We need the top cover of a pool robot, which is also where a person lifts it: 150 N, forward and up, at y −178, z 240 (mm; y rearward and z up from the ground under the middle, x sideways). Its lower edge falls from z 222 at y −189 through z 163 at y −75 to z 143 at y 56, where a removable lid begins. Behind about y −122 that edge lies on the shell; in front of it the grip stands free over the room for the hand. Shell screws, 3.5 × 13 with 2.4 mm of shell over their heads, come up at x ±83, y −92, z 180 and x ±89, y 28, z 157. It also takes a 94 × 75 control panel from y −108 to −33 with screws at x ±38, y −42, whose 78 × 66 box, its rear corners cut off by 12 × 16 to clear those screws, hangs through the cover from y −103 to −38 down to z 159 and whose charge cap has a stem at x 14, y −35, a 69 mm grille at y 8 with screws at x ±39, and a strip under the grip screwed at x ±20, y −180, z 230 and x ±66, y −152, z 214; it lives in sun and chlorine, 30,000 a year.

Grip and cover are one moulding, so the lifting force meets no joint between the grip and the shell screws. Turned straight up, 150 N at y −178 puts 150 × 206/120 = 257 N on the front pair, or 129 N each. Of each screw's 13 mm, 2.4 lie in the shell and about 3.5 go to lead-in and point. Over the 7 mm of full 3.5 mm thread that are left that is 1.7 MPa, which is little for ASA.

The part is injection moulded and parted along its lower edge. The grip is hollow and open underneath, with the same 2.6 mm wall as the rest; a solid one would sink and cool slowly. The separate strip closes it.

Bosses for every screw hang from the inside. The panel lies in a recess on a ledge, and the grille drops into a collar round the outlet, with its screw ears in sunk seats. Recesses and seats all open upward, so the cavity forms them without slides. The rear face stops 0.3 mm short of the joint line to leave play for the lid.

The model, in build123d:

```python
"""Deck."""

import functools
import math
from build123d import *

WALL, DRAFT, FINE_DRAFT = 2.6, math.tan(math.radians(1)), math.tan(math.radians(0.6))
SMALL_PILOT = 2.3
SMALL_BOSS = 6.2
PILOT = 2.8
BOSS = 7.4
WHEEL, IDLER = Vector(-148, 72), Vector(194, 39)  # y and z of the axes; z is also the radius over the track
LEAN = math.degrees(math.atan2(IDLER.Y - WHEEL.Y, IDLER.X - WHEEL.X))
FALL = math.tan(math.radians(-2 * LEAN))  # slope of the upper run
SEAM = [(260, 131), (200, 133), (130, 137), (56, 142), (-20, 152), (-80, 164), (-110, 171), (-122, 174), (-125, 185), (-140, 196), (-165, 211), (-185, 221), (-230, 238)]
RIDGE, CROWN = [(-150, 178), (-125, 186), (-85, 193), (-40, 196), (10, 196), (54, 193), (110, 187), (165, 179), (215, 167)], 0.0021
TOP_ROWS = [  # foot on the seam (x, y), crest, back of the crest, valley
    ((0, -196), (0, -187, 250), (0, -168, 248), (0, -158, 174)),
    ((36, -196), (33, -187, 250), (28, -168, 248), (26, -157, 174)),
    ((66, -191), (62, -181, 248), (49, -165, 245), (45, -152, 172)),
    ((78, -162), (76, -158, 235), (60, -149, 231), (54, -137, 174)),
    ((93, -122), (88, -120, 215), (73, -116, 211), (63, -110, 178)),
    ((102, -72), (96, -70, 196), (84, -69, 194), (73, -67, 180)),
    ((105, -15), (99, -15, 185), (90, -15, 184), (78, -14, 182)),
    ((105, 45), (99, 45, 176), (90, 44, 178), (76, 40, 182)),
    ((102, 102), (94, 100, 171), (86, 97, 173), (72, 85, 179)),
    ((94, 156), (82, 147, 169), (75, 141, 171), (62, 122, 177)),
    ((82, 186), (67, 172, 168), (61, 165, 170), (51, 143, 177)),
    ((60, 202), (49, 186, 169), (45, 178, 171), (38, 154, 177)),
    ((34, 210), (28, 193, 171), (26, 185, 173), (21, 160, 178)),
    ((0, 210), (0, 194, 172), (0, 186, 174), (0, 161, 179)),
]
LID_FOOT, LID_LEAN, LID_GAP = (0, 56, 142), 8, 0.6
DECK_SCREWS = [(83, -92, 180, 199), (89, 28, 157, 176)]  # x, y, the height of the joint and of the hole's end
LINER_SCREWS = [(20, -180, 230, 245), (66, -152, 214, 228)]
PUMP_Y = 8
OUTLET_D = 60
GRILLE_SCREW_X = 39
GRILLE_Z = 187
GRILLE_SEAT_Z = 191.5
PANEL = [(47, -33, 9), (-47, -33, 9), (-39, -108, 33), (39, -108, 33)]
PANEL_SKIRT = [(27, -38, 6), (-27, -38, 6), (-39, -54, 6), (-35, -103, 28), (35, -103, 28), (39, -54, 6)]
PANEL_SCREW = (38, -42)
PANEL_SEAT_Z = 189.5
TETHER = (14, -35.4)
TETHER_D = 2.2


def cut(*tools):
    add(list(tools), mode=Mode.SUBTRACT)


def keep(tool):
    add(tool, mode=Mode.INTERSECT)


def both_sides(spots):
    return [(side * x, *rest) for x, *rest in spots for side in (1, -1)]


def block(x0, x1, y0, y1, z0, z1):
    return Solid.make_box(x1 - x0, y1 - y0, z1 - z0, Plane((x0, y0, z0)))


def spun(profile, x=0, y=0):
    """A profile of (radius, z) revolved about the upright through x, y."""
    return Pos(x, y) * Solid.revolve(Face(Wire.make_polygon([(r, 0, z) for r, z in profile])), 360, Axis.Z)


def post(x, y, d, z0, z1, draft=FINE_DRAFT):
    """A round boss or core pin: d across at its tip z1, and wider by the draft toward its root z0."""
    return spun([(0, z0), (d / 2 + abs(z1 - z0) * draft, z0), (d / 2, z1), (0, z1)], x, y)


def pilot(x, y, d, mouth, floor):
    """The drafted hole for a thread-forming screw, with its lead-in: d across, 4 deep."""
    way, r = math.copysign(1, floor - mouth), d / 2 + 3.5 * FINE_DRAFT
    return spun([(0, mouth - way * 0.2), (r + 0.5, mouth - way * 0.2), (r, mouth + way * 0.5), (r - (abs(floor - mouth) - 0.5) * FINE_DRAFT, floor), (0, floor)], x, y)


def outline(corners, inset=0.0, z=0.0):
    """The wire round corners (x, y, radius), taken counter-clockwise and set in by `inset`."""
    runs = []
    for before, (x, y, *r), after in zip(corners[-1:] + corners, corners, corners[1:] + corners[:1]):
        p = Vector(x, y, z)
        a, b = (p - Vector(*before[:2], z)).normalized(), (Vector(*after[:2], z) - p).normalized()
        turn = math.atan2(a.cross(b).Z, a.dot(b))
        p += Vector(-a.Y - b.Y, a.X + b.X).normalized() * (inset / math.cos(turn / 2))
        radius = max(r[0] - math.copysign(1, turn) * inset, 0.3) if r and r[0] else 0
        leg = radius * abs(math.tan(turn / 2))
        runs.append((p - a * leg, p + (b - a).normalized() * (radius / math.cos(turn / 2) - radius), p + b * leg))
    edges = []
    for (start, middle, end), (onward, _, _) in zip(runs, runs[1:] + runs[:1]):
        if (end - start).length > 1e-6:
            edges.append(Edge.make_three_point_arc(start, middle, end))
        edges.append(Edge.make_line(end, onward))
    return Wire(edges)


def stack(corners, *levels):
    """The solid through an outline at levels (z, inset)."""
    return Solid.make_loft([outline(corners, inset, z) for z, inset in levels], ruled=True)


def drafted(corners, root, tip, inset=0.0, draft=DRAFT):
    """An outline raised from z = root to z = tip, narrowing by the draft."""
    return stack(corners, (root, inset), (tip, inset + abs(tip - root) * draft))


def across(profile, half=200.0):
    """A profile in y and z, drawn out to both sides of the centre plane."""
    face = Face(outline(profile)) if isinstance(profile, list) else Face(profile)
    return Solid.extrude(Plane.YZ.offset(-half) * face, (2 * half, 0, 0))


def faired(points, steps=2):
    """Points along the cubic B-spline of a control polygon, from its first point to its last."""
    p, out = [points[0] * 2 - points[1], *points, points[-1] * 2 - points[-2]], []
    for i in range(len(points) - 1):
        for k in range(steps + (i == len(points) - 2)):
            t = k / steps
            out.append((p[i] * (1 - t) ** 3 + p[i + 1] * (3 * t**3 - 6 * t * t + 4) + p[i + 2] * (-3 * t**3 + 3 * t * t + 3 * t + 1) + p[i + 3] * t**3) / 6)
    return out


def other_side(p):
    return Vector(-p.X, p.Y, p.Z)


def level(table, y):
    """The faired height at y, from rows of (y, z)."""
    line = faired([Vector(*row) for row in sorted(table)], 8)
    a, b = next(((a, b) for a, b in zip(line, line[1:]) if y <= b.X), line[-2:])
    return a.Y + (b.Y - a.Y) * (y - a.X) / (b.X - a.X)


def roof_z(x, y):
    return level(RIDGE, y) - CROWN * x * x


def faired_rings(net, steps):
    """Half rings on the faired surface of a net of half rings, which begin and end on the centre plane."""
    rings = [faired([other_side(r[1]), *r, other_side(r[-2])])[2:-2] for r in net]
    return list(zip(*(faired(list(line), steps) for line in zip(*rings))))


def skin(rings, inset):
    """The loft through half rings and their mirror images, set in square to the surface; the end rings stay flat."""
    wires = []
    for i, ring in enumerate(rings):
        row = [other_side(ring[1]), *ring, other_side(ring[-2])]
        below, above = rings[max(i - 1, 0)], rings[min(i + 1, len(rings) - 1)]
        flat, points = (ring[-1] - ring[0]).cross(Vector(1, 0, 0)).normalized(), []
        for j, p in enumerate(ring):
            out = (row[j + 2] - row[j]).normalized().cross((above[j] - below[j]).normalized()).normalized()
            if i in (0, len(rings) - 1):
                out = Vector(0, 0, 1) if i and out.Z > 0.9 else out - flat * out.dot(flat)
            points.append(p - out * inset)
        half = Edge.make_spline(points, [Vector(points[1].X, 0, 0), Vector(-points[-2].X, 0, 0)], parameters=list(range(len(points))), scale=False)
        wires.append(Wire([half, half.mirror(Plane.YZ)]))
    return Solid.make_loft(wires)


@functools.cache
def top_rings():
    lines, eye_z = [], roof_z(0, PUMP_Y)
    for (x, y), crest, back, valley in TOP_ROWS:
        foot, crest, back, valley = Vector(x, y, level(SEAM, y)), Vector(crest), Vector(back), Vector(valley)
        wall = (crest - foot).normalized()
        sole = foot - wall * ((foot.Z + FALL * y - 125) / (wall.Z + FALL * wall.Y))
        dome = [Vector(valley.X * k, PUMP_Y + (valley.Y - PUMP_Y) * k) for k in (0.8, 0.55, 0.33)]
        eye = (dome[-1] - Vector(0, PUMP_Y)).normalized() * 14 + Vector(0, PUMP_Y, eye_z)
        lines.append([sole, foot, crest - wall * 9, crest, back, back + (valley - back) * 0.3, back + (valley - back) * 0.7 - Vector(0, 0, (back.Z - valley.Z) * 0.2), valley,
                      *(Vector(p.X, p.Y, roof_z(p.X, p.Y)) for p in dome), eye])
    return faired_rings(list(zip(*lines)), 3)


@functools.cache
def top(inset=0.0):
    """Handle, deck and lid as one body: a dome with a rim that rises toward the front."""
    return skin(top_rings(), inset)


@functools.cache
def over_seam(lift=0.0):
    """All that lies above the seam."""
    line = faired([Vector(y, z) for y, z in SEAM], 3)
    line = [p + (line[min(i + 1, len(line) - 1)] - line[max(i - 1, 0)]).cross(Vector(0, 0, 1)).normalized() * lift for i, p in enumerate(line)]
    corners = [line[-1], Vector(-330, line[-1].Y), Vector(-330, 400), Vector(330, 400), Vector(330, line[0].Y), line[0]]
    return across(Wire([Edge.make_spline(line), *(Edge.make_line(a, b) for a, b in zip(corners, corners[1:]))]))


def behind_deck(shift=0.0):
    """All that lies behind the leaning face where deck and lid meet."""
    return Pos(LID_FOOT) * Rot(LID_LEAN, 0, 0) * block(-200, 200, shift, 400, -200, 200)


GRILLE_SCREWS, PANEL_SCREWS = both_sides([(GRILLE_SCREW_X, PUMP_Y, GRILLE_SEAT_Z)]), both_sides([(*PANEL_SCREW, PANEL_SEAT_Z)])
EAR_D, EAR_T, PANEL_T = 9.4, 2, 2.3

with BuildPart() as room:
    add(top(WALL))
    cut(behind_deck(-WALL - LID_GAP / 2))
    # Ledge under the control panel, collar round the outlet, and screw bosses
    cut(drafted(PANEL, 205, 175, -3.2) - top(PANEL_T + 2.1))
    cut(post(0, PUMP_Y, OUTLET_D + 10, 200, GRILLE_Z))
    for x, y, seat in GRILLE_SCREWS + PANEL_SCREWS:
        cut(post(x, y, EAR_D + 4, 200, seat - EAR_T - 2), post(x, y, SMALL_BOSS, seat - EAR_T - 1, seat - 11))
    cut(*(post(x, y, BOSS, end + 12, joint) for x, y, joint, end in both_sides(DECK_SCREWS)))
    cut(*(post(x, y, SMALL_BOSS, end + 8, joint) for x, y, joint, end in both_sides(LINER_SCREWS)))
with BuildPart() as deck:
    add(top())
    cut(behind_deck(-LID_GAP / 2))
    keep(over_seam(0.15))
    cut(room.part)
    cut(drafted(PANEL, 205, 175, -0.7) - top(PANEL_T), drafted(PANEL_SKIRT, 175, 205, -2.1))
    cut(post(*TETHER, TETHER_D + 3, 180, 200))
    cut(post(0, PUMP_Y, OUTLET_D + 5.7, GRILLE_Z - 5, 200, DRAFT))
    for x, y, seat in GRILLE_SCREWS + PANEL_SCREWS:
        cut(post(x, y, EAR_D + 0.5, 200, seat - EAR_T), pilot(x, y, SMALL_PILOT, seat - EAR_T, seat - 12))
    cut(*(pilot(x, y, PILOT, joint, end) for x, y, joint, end in both_sides(DECK_SCREWS)))
    cut(*(pilot(x, y, SMALL_PILOT, joint, end) for x, y, joint, end in both_sides(LINER_SCREWS)))

result = deck.part
```
